A sand-crawling robot keeps its electronics in an open tub, and this part closes it. Measure from the centre of the tub's rim: x aft, y right, z up, in mm.

- Tub: 82 × 43 outside, walls 2.4. A lip stands 3 above the rim, 79.2 × 40.2 outside.
- The tub's bow wall has a slot at y −8.5, 5 wide and 4 deep, with a thin sensor lead lying in its bottom.
- The aft wall has a slot 14 wide, centred. A slide switch there, 3.1 above the rim, must be worked by finger. A foam baffle, 20 wide, stands against the wall's inside up to z 11 and closes the opening round the switch.
- Contents rise to z 22: 37.4 wide up to z 14, 36 up to z 17, then narrowing to 24.
- An inertial sensor board, 25.4 × 17.8, goes outside on the bow face, centred at z 11; two M2 screws at y ±10.15, z 17.4.
- It must not seat the wrong way round.
- Adhesive tape, in bands over the top and down the tub's sides, holds the cover on.
- Thrown sand and full sun; top no higher than z 37.
- Five a year.

The cover has to clear contents 22 mm high, so it is 25 mm tall with a 2 mm top, which leaves 1 mm. Its 2.4 mm walls continue the tub's. The contents narrow upward, which leaves room for 5 mm bevels along both sides.

ABS stands the sun's heat, but ultraviolet light makes it brittle, so it misses the need for full sun: print the cover in ASA instead, which prints alike and weathers well. A filament print needs no tool. It prints on its top face, where the 45° bevels support themselves.

A rebate inside the rim drops over the tub's lip with 0.3 mm of play; it places the cover, and the tape holds it down. A key, 4.4 mm wide, enters the bow slot and stops 1.2 mm above its bottom, so it spares the lead. It stops coarse sand, but fine grains pass the 0.3 mm gaps at its sides and the opening round the lead: once the cover is on, close the slot from outside with a dab of neutral-cure silicone, which peels off again. The key is off centre: turned round, it lands on the lip and the cover stands 5.8 mm too high.

A notch, 12 × 9 mm, opens the aft wall at the switch; the foam behind it reaches 2 mm higher and keeps the sand out. Two ribs behind the bow wall give the sensor's screws 5 mm deep pilots. A shallow groove runs round the cover near the bow.

CAD program (CadQuery, mm):

```python
"""Box cover."""

import cadquery as cq

LEFT, RIGHT = -1, 1  # x runs aft, y to the robot's right
M2_PILOT = 1.6
SHORT_PILOT = 5
LEAD_IN = 0.5
BOX_L, BOX_W, BOX_WALL, BOX_EDGE = 82, 43, 2.4, 1.5
ROOM_X, ROOM_Y = BOX_L / 2 - BOX_WALL, BOX_W / 2 - BOX_WALL
RIM = 38
LIP_H, LIP_T, LIP_PLAY = 3, 1, 0.3
COVER_H, COVER_TOP, COVER_BEVEL = 25, 2, 5
CAP_SEAM_X, CAP_SEAM_W, CAP_SEAM_DEPTH = -33, 1, 0.4  # the joint line of the cover's bow cap, which is printed in one with it
NOTCH_W, NOTCH_H = 12, 9
BOW_SLOT_Y, BOW_SLOT_W, BOW_SLOT_Z, BOW_GAP = -8.5, 5, 34, 1.2  # the cover's key fills this slot down to the inertial unit's lead
BOSS_D = 5
IMU_HOLES = (20.3, 6.4)
IMU_Z = 49
IMU_RIB = 3.6
SIDES = (LEFT, RIGHT)
IMU_SPOTS = [(s * IMU_HOLES[0] / 2, IMU_HOLES[1]) for s in SIDES]


def block(x, y, z):
    """A box between three pairs of limits."""
    return cq.Workplane("XY", origin=(x[0], y[0], z[0])).box(x[1] - x[0], y[1] - y[0], z[1] - z[0], centered=False)


def cover_section(half, bottom, top, bevel, x=0):
    return (
        cq.Workplane("YZ", origin=(x, 0, 0))
        .polyline([(-half, bottom), (half, bottom), (half, top - bevel), (half - bevel, top), (bevel - half, top), (-half, top - bevel)])
        .close()
    )


def make_box_cover():
    rebate = LIP_T + LIP_PLAY
    screw_z = IMU_Z + IMU_HOLES[1] - RIM
    cover = (
        cover_section(BOX_W / 2, 0, COVER_H, COVER_BEVEL)
        .extrude(BOX_L / 2, both=True)
        .faces("|X")
        .edges("not <Z")
        .chamfer(BOX_EDGE)
    )
    cover = cover.cut(cover_section(ROOM_Y, 0, COVER_H - COVER_TOP, COVER_BEVEL - 1).extrude(ROOM_X, both=True))
    cover = cover.cut(
        cq.Workplane("XY")
        .rect(2 * (ROOM_X + rebate), 2 * (ROOM_Y + rebate))
        .extrude(LIP_H + 0.4)
        .edges("|Z")
        .fillet(BOX_EDGE + LIP_PLAY)
    )
    cover = cover.cut(
        cq.Workplane("YZ", origin=(ROOM_X, 0, 0))
        .rect(NOTCH_W, 2 * NOTCH_H)
        .extrude(BOX_WALL)
        .edges("|X")
        .fillet(2)
    )

    # the seam ends above the thin wall of the rebate
    seam = cover_section(BOX_W / 2, LIP_H + 1, COVER_H, COVER_BEVEL, CAP_SEAM_X).extrude(CAP_SEAM_W / 2, both=True)
    seam = seam.cut(
        cover_section(BOX_W / 2 - CAP_SEAM_DEPTH, 0, COVER_H - CAP_SEAM_DEPTH, COVER_BEVEL - CAP_SEAM_DEPTH / 2, CAP_SEAM_X)
        .extrude(CAP_SEAM_W, both=True)
    )
    cover = cover.cut(seam.rotate((0, 0, 0), (1, 0, 0), -90))

    # the key, off centre: it enters the bow slot, and holds a cover that is turned round 5.8 above its seat
    key = BOW_SLOT_W / 2 - LIP_PLAY
    cover = cover.union(
        block((-BOX_L / 2, -ROOM_X), (BOW_SLOT_Y - key, BOW_SLOT_Y + key), (BOW_SLOT_Z + BOW_GAP - RIM, LIP_H + 0.4))
        .faces("<Z")
        .edges()
        .chamfer(LEAD_IN)
    )

    for y, _ in IMU_SPOTS:  # ribs that take the inertial unit's screws
        cover = cover.union(
            block((-ROOM_X, -ROOM_X + IMU_RIB), (y - BOSS_D / 2, y + BOSS_D / 2), (screw_z - 3, COVER_H - COVER_TOP))
        )
    return cover.cut(
        cq.Workplane("YZ", origin=(-BOX_L / 2, 0, 0))
        .pushPoints([(y, screw_z) for y, _ in IMU_SPOTS])
        .circle(M2_PILOT / 2)
        .extrude(SHORT_PILOT)
    )


result = make_box_cover()
```
